A floor-standing cabinet has two doors that meet in the middle of its front. Something must stand behind the joint for the doors to close on and lock to.

Sizes are from the opening's centre line and the frame's front face.
- The rails above and below are 60 mm square tubes of 304 stainless, 308 mm apart.
- The closed doors' free edges are 3.5 mm each side of the centre line. Their rear rims lie 22 mm behind the front face.
- Each door has a quarter-turn lock 59 mm from the centre line, with a 22 mm barrel. Its cam reaches 42 mm toward the middle and closes in a plane 27 mm behind the front face.
- A person may shove a closed door with 200 N at mid-height.
- The hall is wet.
- 20 a year.

The doors land 22 mm behind the front face and the cams close at 27 mm, so a flat 5 mm plate fills the space exactly: doors on its front, cams behind it. It is 308 mm long and is welded to the rails at both ends, so it needs no holes.

Width is the free choice. The cams' tips stop 17 mm from the centre line and the lock barrels begin at 48 mm. At 60 mm wide, the plate's edges are at 30 mm. Each cam hooks 13 mm behind it, each door overlaps it by 26.5 mm, and the barrels pass with 18 mm to spare.

A 200 N shove at mid-span gives at most 200 x 308 / 4 = 15.4 N m. On 60 x 5 mm that is 62 MPa, well below yield for 304. Stainless suits the wet hall, and a plain laser-cut rectangle needs no tooling.

The part in CadQuery (millimetres):

```python
"""Door stop. x = 0 is the opening's centre line and y = 0 its mid-height; z = 0 is the face that the doors land on, 22 mm behind the frame's front face, and z points into the cabinet."""

import cadquery as cq

BASE_TOP = 560
RAIL = 60
LOW_RAIL_Z = 162
BAY_LOW = LOW_RAIL_Z + RAIL / 2
BAY_HIGH = BASE_TOP - RAIL
BAY_H = BAY_HIGH - BAY_LOW
STRIP_T = 5
DOOR_STOP_W = 60

result = cq.Workplane("XY").box(DOOR_STOP_W, BAY_H, STRIP_T, centered=(True, True, False))
```
